- Joins the front wheel's steering head of a rover to two suspension arms.
- Datum: steering axis, at the underside of the head's seat; y to the rear, z up.
- The head's flange, 28 mm wide, lies at z = 10 from y = -18 to 38. Its round boss, 24.9 mm across, reaches down to z = 0. M3 countersunk screws rise from below at (±10, -13) and (±9, 14).
- A servo stands on the flange. Its cover, 34 mm wide and 37.3 mm over the screws, fits round the flange's sides and reaches down to z = 10.
- The arms' inner faces are at x = ±87. They are 19 mm deep and lean 28° from upright, lower end forward. M4 screws with 6 mm locating sleeves come in at (y 47.2, z 29.7) and (53.7, 42.1).
- Kerb blow: 120 N rearward, 97 mm below the datum.
- Outdoors; 20 a year.

A level seat and two leaning arms can be joined by one bent plate. Milling the same shape from solid would turn most of a large block into chips.

I cut 10 mm 5052-H32 by laser and bend two wings up by 62°, in line with the arms. This alloy takes the 15 mm inside radius; 6061-T6 would be likely to crack. The thickness comes from the arm screws: a 6 mm sleeve in the wing's edge keeps 2 mm on either side.

Between the wings the plate is open for 62 mm, so head and servo stand free. The shelf has a 25 mm hole for the boss. The wing tips are milled and drilled after bending: a laser-cut edge is too coarse to set the arms' spacing, and a bend 1° out would shift the upper screw holes by about 0.7 mm.

At the bend, 120 N × 102 mm = 12.2 N m acts on two roots, each 29 mm wide: 13 MPa.

The model, in CadQuery:

```python
"""Yoke. A shelf for the steering head, with two wings bent up to the arms."""

import math
import cadquery as cq

FRONT_Y = -260
CLEAR = {3: 3.4, 4: 4.5, 5: 5.5, 6: 6.6}
CORE = {3: 2.5, 4: 3.3, 5: 4.2}
PITCH = {3: 0.5, 4: 0.7, 5: 0.8}
SINK_D = 6.9  # ISO 10642 M3 head
SLEEVE = (4.5, 6, 10)
SLEEVE_SEAT = 3.6
BAR = 19
ARM_X = 96.5
UPPER_PIVOT = cq.Vector(88, 261)
UPPER_L = 78
UPPER_SLOPE = 31
ARM_LEAN = 28
SHELF_Z, YOKE_T, YOKE_R, YOKE_NOSE = 172, 10, 15, 22
YOKE_BEND = 90 - ARM_LEAN
YOKE_ROOT, YOKE_WING = (31, 60), [(76, 0), (87, 11), (87, 38), (80, 38), (60, 28), (38, 0)]
YOKE_SCREW_VS = [16, 30]
YOKE_THREAD = 11.5
HEAD_BOSS_D = 25
HEAD_SCREWS = [(s * x, y) for s in (-1, 1) for x, y in ((10, -13), (9, 14))]


def sin(angle):
    return math.sin(math.radians(angle))


def cos(angle):
    return math.cos(math.radians(angle))


def polar(radius, angle):
    return cq.Vector(radius * cos(angle), radius * sin(angle))


def both_sides(half):
    """An outline that is symmetric about its y axis."""
    return half + [(-x, y) for x, y in reversed(half)]


def holes(body, plane, points, diameter, depth):
    return body.copyWorkplane(cq.Workplane(plane)).pushPoints(points).hole(diameter, depth)


def tapped(body, plane, points, size, depth):
    """Blind threads, drilled three pitches deeper."""
    body = holes(body, plane, points, size, depth)
    return holes(body, plane, points, CORE[size], depth + 3 * PITCH[size])


ARM_PIVOT = UPPER_PIVOT + polar(UPPER_L, UPPER_SLOPE)
YOKE_TANGENT = YOKE_R * math.tan(math.radians(YOKE_BEND / 2))
ARM_FRONT = ARM_PIVOT + polar(BAR / 2, ARM_LEAN)
YOKE_CORNER = (ARM_FRONT.y - SHELF_Z - YOKE_T) / cos(ARM_LEAN)
YOKE_FOLD_Y = -FRONT_Y - ARM_FRONT.x - YOKE_CORNER * sin(ARM_LEAN) - YOKE_TANGENT
WING = cq.Plane(
    origin=(0, YOKE_FOLD_Y + YOKE_R * sin(YOKE_BEND), YOKE_T + YOKE_R * (1 - cos(YOKE_BEND))),
    xDir=(1, 0, 0),
    normal=(0, -sin(YOKE_BEND), cos(YOKE_BEND)),
)
YOKE_NOTCH_Y = YOKE_FOLD_Y - 1


def shelf():
    inner, outer = YOKE_ROOT
    back = both_sides([(outer, YOKE_FOLD_Y), (inner, YOKE_FOLD_Y), (inner - 1, YOKE_NOTCH_Y)])
    return (
        cq.Workplane("XY")
        .moveTo(-outer, YOKE_FOLD_Y - 3)
        .threePointArc((0, -YOKE_NOSE), (outer, YOKE_FOLD_Y - 3))
        .polyline(back, includeCurrent=True)
        .close()
        .moveTo(0, 0)
        .circle(HEAD_BOSS_D / 2)
        .extrude(YOKE_T)
    )


def wing():
    """The wing on the +x side, with its bend."""
    fold = (0, YOKE_FOLD_Y, YOKE_T + YOKE_R), (1, YOKE_FOLD_Y, YOKE_T + YOKE_R)
    sections = []
    for k in range(7):
        x0, x1 = (a + (b - a) * k / 6 for a, b in zip(YOKE_ROOT, (YOKE_WING[-1][0], YOKE_WING[0][0])))
        corners = [(x0, 0), (x1, 0), (x1, YOKE_T), (x0, YOKE_T)]
        section = cq.Wire.makePolygon([cq.Vector(x, YOKE_FOLD_Y, z) for x, z in corners], close=True)
        sections.append(section.rotate(cq.Vector(*fold[0]), cq.Vector(*fold[1]), YOKE_BEND * k / 6))
    bend = cq.Workplane(obj=cq.Solid.makeLoft(sections))
    body = cq.Workplane(WING).polyline(YOKE_WING).close().extrude(-YOKE_T).union(bend)

    # Screws enter from the wing's outer edge, halfway through its thickness
    edge = cq.Plane(
        origin=WING.toWorldCoords((ARM_X - BAR / 2, 0, -YOKE_T / 2)),
        xDir=WING.yDir,
        normal=(1, 0, 0),
    )
    points = [(v, 0) for v in YOKE_SCREW_VS]
    body = tapped(body, edge, points, 4, YOKE_THREAD)
    return holes(body, edge, points, SLEEVE[1], SLEEVE_SEAT)


right = wing()
result = (
    shelf()
    .union(right)
    .union(right.mirror("YZ"))
    # Countersunk from below; this plane's x runs along y
    .copyWorkplane(cq.Workplane("YX"))
    .pushPoints([(y, x) for x, y in HEAD_SCREWS])
    .cskHole(CLEAR[3], SINK_D, 90)
)
```
